- Hangs one wheel's gearmotor under the base plate of a 3 kg (loaded) balancing robot.
- Datum: centre of the gearbox's front face. The gearbox is 37 mm across, with the motor behind it.
- The face has six M3 threads evenly spaced on a 31 mm circle, two of them level with the datum, usable 3 mm deep, and a 12 mm boss, 4.5 mm high, 7 mm off centre. The boss may point down or up.
- The base plate's underside is 24 mm above the datum, with 3.2 mm holes 8 and 32 mm behind the face, 15 mm to either side.
- The floor is 40 mm below the datum; keep 15 mm clear of it.
- Loads: 15 N upward from the wheel, 25 mm in front of the face; a 10 N side push at the floor; 0.98 N·m about the shaft.
- 8,000 a year, indoor use, left and right alike.

Two faces at right angles, made 8,000 times a year, suit a steel strip that is pierced, blanked and bent once. Paint protects it.

The strip is 2 mm thick and 40 mm wide. At the first row of bolt holes, the wheel load gives at most 15 × 33 = 500 N·mm and the side push 10 × 63 = 630 N·mm. Together that is about 50 MPa on the 33.6 mm of width left there. The 2 mm also takes the 1.65 mm head of an M3 flat screw flush, and a 5 mm screw then reaches exactly 3 mm into the gearbox.

The boss opening is a slot 12.6 mm wide, with its round ends centred 7 mm above and below the gearbox's centre, so the gearbox fits either way up. The upright ends in a 20 mm radius about the gearbox centre, which leaves 20 mm to the floor. The flange runs 37 mm back to take both bolt rows.

CAD program (build123d, mm):

```python
"""Motor bracket. The gearbox's face lies on z = 0; the flange runs back over the motor."""

import math
from build123d import *

M3_HOLE = 3.2
FLAT_HEADS = {2: (3.8, 1.2), 2.5: (4.7, 1.5), 3: (5.5, 1.65)}  # across and high, ISO 7046
BRACKET_T, BRACKET_W, BRACKET_R, BRACKET_CORNER = 2, 40, 1.5, 2
BRACKET_RISE, BRACKET_REACH = 24, 37  # from the gearbox's centre and from its face
BRACKET_BOLTS, BRACKET_BOLT_Y, BRACKET_SLOT = (8, 32), 15, 12.6
SHAFT_OFFSET = 7
MOUNT_CIRCLE = 31
MOUNT_SCREWS = 6
UP = (Align.CENTER, Align.CENTER, Align.MIN)


def polar(radius, angle, centre=(0, 0)):
    return centre[0] + radius * math.cos(math.radians(angle)), centre[1] + radius * math.sin(math.radians(angle))


def countersink(d, sink=0):
    """Diameter of the 90 degree seat that takes a flat head flush, or so much deeper."""
    return round(d + 2 * (FLAT_HEADS[d][1] + sink), 2)


MOUNT_HOLES = [polar(MOUNT_CIRCLE / 2, 360 * k / MOUNT_SCREWS) for k in range(MOUNT_SCREWS)]

under = BRACKET_RISE - BRACKET_T
with BuildPart() as bracket:
    with BuildSketch(Plane.YZ) as section:
        with BuildLine():
            Polyline((0, 0), (under, 0), (under, -BRACKET_REACH), (BRACKET_RISE, -BRACKET_REACH), (BRACKET_RISE, BRACKET_T), (0, BRACKET_T), close=True)
        make_face()
        fillet(section.vertices().sort_by_distance((under, 0, 0))[0], BRACKET_R)
        fillet(section.vertices().sort_by_distance((BRACKET_RISE, BRACKET_T, 0))[0], BRACKET_R + BRACKET_T)
    extrude(amount=BRACKET_W / 2, both=True)
    fillet(bracket.edges().filter_by(Axis.Y).group_by(Axis.Z)[0], BRACKET_CORNER)
    Cylinder(BRACKET_W / 2, BRACKET_T, align=UP)
    with BuildSketch():  # the boss fits either end of the slot
        SlotCenterToCenter(2 * SHAFT_OFFSET, BRACKET_SLOT, rotation=90)
    extrude(amount=BRACKET_T, mode=Mode.SUBTRACT)
    with Locations(*[(x, y, BRACKET_T) for x, y in MOUNT_HOLES]):
        CounterSinkHole(M3_HOLE / 2, countersink(3) / 2, BRACKET_T, 90)
    with Locations(*[(a * BRACKET_BOLT_Y, under, -back) for a in (-1, 1) for back in BRACKET_BOLTS]):
        Cylinder(M3_HOLE / 2, 3 * BRACKET_T, rotation=(90, 0, 0), mode=Mode.SUBTRACT)

result = bracket.part
```
